In a table tennis ball launcher a crank on the swinging head pulls a link, and this part ties the link's other end to the fixed base. It must slip if someone twists the head. Heights are from the top of the base's spigot, radii from the swing axis.
- Spigot: 27.6 mm across, with twelve radial teeth between radii 8.6 and 13.4, 1.2 mm high, with 45° flanks and a 0.8 mm wide tip. A post up to 8.9 mm across rises from it.
- Spring: 12 mm outside, presses down with 36 N; 10 mm is left for it below a screw head at 13.
- Head: its bearing tube, 32 mm across, ends 0.3 mm below the spigot's top and must not lift off. Two stops at radius 25 expect a 14 mm wide arm.
- Link: eye 6.26 mm, 2.6 mm thick, at radius 30, between heights 6 and 9. An ST2.9 screw with a 9 mm washer head keeps it on.
- Link force 27 N. 20,000 a year.

Slipping teeth and a turning link both rub on this piece, so it is moulded in acetal. It parts at the underside, where the core forms the grooves.

The disc is 36 mm across and overlaps the head's 32 mm bearing tube, so it also holds the head down. It is 3 mm thick, which leaves 1.8 mm over the 1.2 mm grooves and exactly 10 mm for the spring. A 9.2 mm hole runs on the post.

A 14 mm wide arm reaches to radius 37. At radius 30 a boss lifts the 6 mm pin to the link's height; the pin is 3 mm long, 0.4 mm more than the link, so the washer head can't clamp it. A rib stiffens the arm and starts at radius 7.5, clear of the spring.

The link pulls about 7.5 mm up. That shifts the 36 N reaction by 27 × 7.5 ÷ 36 = 5.6 mm, well inside the tooth ring, so the arm stays flat.

The part in CadQuery (millimetres):

```python
"""Anchor arm."""

import math
import cadquery as cq

DRAFT = 0.7
PILOT = 2.3
SPIGOT_Z = 76
POST_D = 8.6
ANCHOR_R = 30
PIN_D, LINK_Z, LINK_ROOM = 6, 82, 3
ARM_R, ARM_T, ARM_W = 18, 3, 14
TEETH, TOOTH_RS, TOOTH_H, TOOTH_TIP = 12, (9, 13), 1.2, 0.8


def tan(degrees):
    return math.tan(math.radians(degrees))


def post(at, root, tip, d, pin_d, pin_h, bevel):
    """A drafted round boss, d across at height tip, with a bevelled pin on top."""
    top = tip + pin_h
    return (
        cq.Workplane("XZ", origin=(at[0], at[1], 0))
        .polyline([
            (0, root),
            (d / 2 + (tip - root) * tan(DRAFT), root),
            (d / 2, tip),
            (pin_d / 2, tip),
            (pin_d / 2, top - bevel),
            (pin_d / 2 - bevel, top),
            (0, top),
        ])
        .close()
        .revolve(360, (0, 0), (0, 1))
    )


def bar(r0, r1, root, tip, width):
    """A drafted rib along a radius, as wide as width at its tip."""
    return (
        cq.Workplane("XY", origin=((r0 + r1) / 2, 0, root))
        .rect(r1 - r0, width + 2 * (tip - root) * tan(DRAFT))
        .extrude(tip - root, taper=DRAFT)
    )


def clutch_teeth(face):
    """The ring of V teeth on the spigot, and the grooves for them in the anchor arm."""
    half = TOOTH_TIP / 2 + TOOTH_H + 0.2
    return (
        cq.Workplane("XY", origin=(0, 0, face - 0.2))
        .polarArray(sum(TOOTH_RS) / 2, 0, 360, TEETH)
        .rect(TOOTH_RS[1] - TOOTH_RS[0] + 1.2, 2 * half)
        .extrude(TOOTH_H + 0.2, taper=45)
    )


link_z = LINK_Z - SPIGOT_Z

arm = (
    cq.Workplane("XY")
    .circle(ARM_R)
    .extrude(ARM_T)
    .union(
        cq.Workplane("XY")
        .center(ANCHOR_R / 2, 0)
        .slot2D(ANCHOR_R + ARM_W, ARM_W)
        .extrude(ARM_T)
    )
    .union(post((ANCHOR_R, 0), ARM_T, link_z, 8.6, PIN_D, LINK_ROOM, 0.3))
    .union(bar(7.5, ANCHOR_R - 3, 1, ARM_T + 2.5, 1.5))
    .cut(clutch_teeth(0))
)

result = (
    arm.copyWorkplane(cq.Workplane("XY", origin=(0, 0, link_z + LINK_ROOM)))
    .pushPoints([(0, 0)])
    .hole(POST_D + 0.6)
    .pushPoints([(ANCHOR_R, 0)])
    .hole(PILOT)
)
```
